- The water path inside a cast aluminium heating block in a coffee machine: about 4 ml/s, warmed from 20 to 90 °C by 1,200 W.
- Datum: the block's axis, at the centreline of the coil's first end.
- An electric heater coil lies inside it, 36.5 mm over its outside. The casting is 59 mm across and needs at least 2 mm of metal over and under this part.
- Both ends must point the same way, square to the axis, and take compression fittings for 6 mm tube. They lie 24 mm to opposite sides, 36 mm apart along the axis, and end 39 mm from it.
- Pressure up to 19 bar.
- It must survive having molten aluminium cast round it, and carry drinking water for years.
- Quantity: 20,000 a year.

Drinking water shouldn't run over bare cast aluminium, and a tube also keeps the pressure away from any pores in the casting. I use 304 stainless tube, 6 mm outside with a 1 mm wall. At 19 bar the hoop stress is only 1.9 × 4 / 2 = 3.8 MPa, so the wall is there for bending, casting and the fittings' grip.

The coil's radius is 24 mm. That leaves 2.75 mm of aluminium to the heater and 2.5 mm outside. The pitch is 8 mm, so 2 mm of metal flows between turns.

Four and a half turns fill the 36 mm. The half turn matters: it brings the two ends to opposite sides, both pointing the same way. The coiled part is about 680 mm long, with 85 cm² of inner surface to heat the water. Straight legs of 39 mm give the fittings round, unbent tube. It is bent in one piece, with no joint inside the block.

The model, in FreeCAD:

```python
"""Water coil."""

import FreeCAD as App
import Part
from FreeCAD import Vector

COIL_D = 6
COIL_WALL = 1
COIL_R = 24
COIL_PITCH = 8
TURNS = 4.5
COIL_LEG = 39
COIL_L = COIL_PITCH * TURNS

bore = COIL_D - 2 * COIL_WALL

helix = Part.Wire(Part.makeHelix(COIL_PITCH, COIL_L, COIL_R))


def sweep_circle(d):
    circle = Part.Circle(Vector(COIL_R, 0, 0), Vector(0, -1, 0), d / 2)
    profile = Part.Wire(circle.toShape())
    return helix.makePipeShell([profile], True, True)


coil = sweep_circle(COIL_D).cut(sweep_circle(bore))

# Both ends of the tube run straight out to the front
ends = [f for f in coil.Faces if isinstance(f.Surface, Part.Plane)]
legs = [f.extrude(Vector(0, -COIL_LEG, 0)) for f in ends]
coil = coil.multiFuse(legs).removeSplitter()

result = coil
Part.show(result)
```
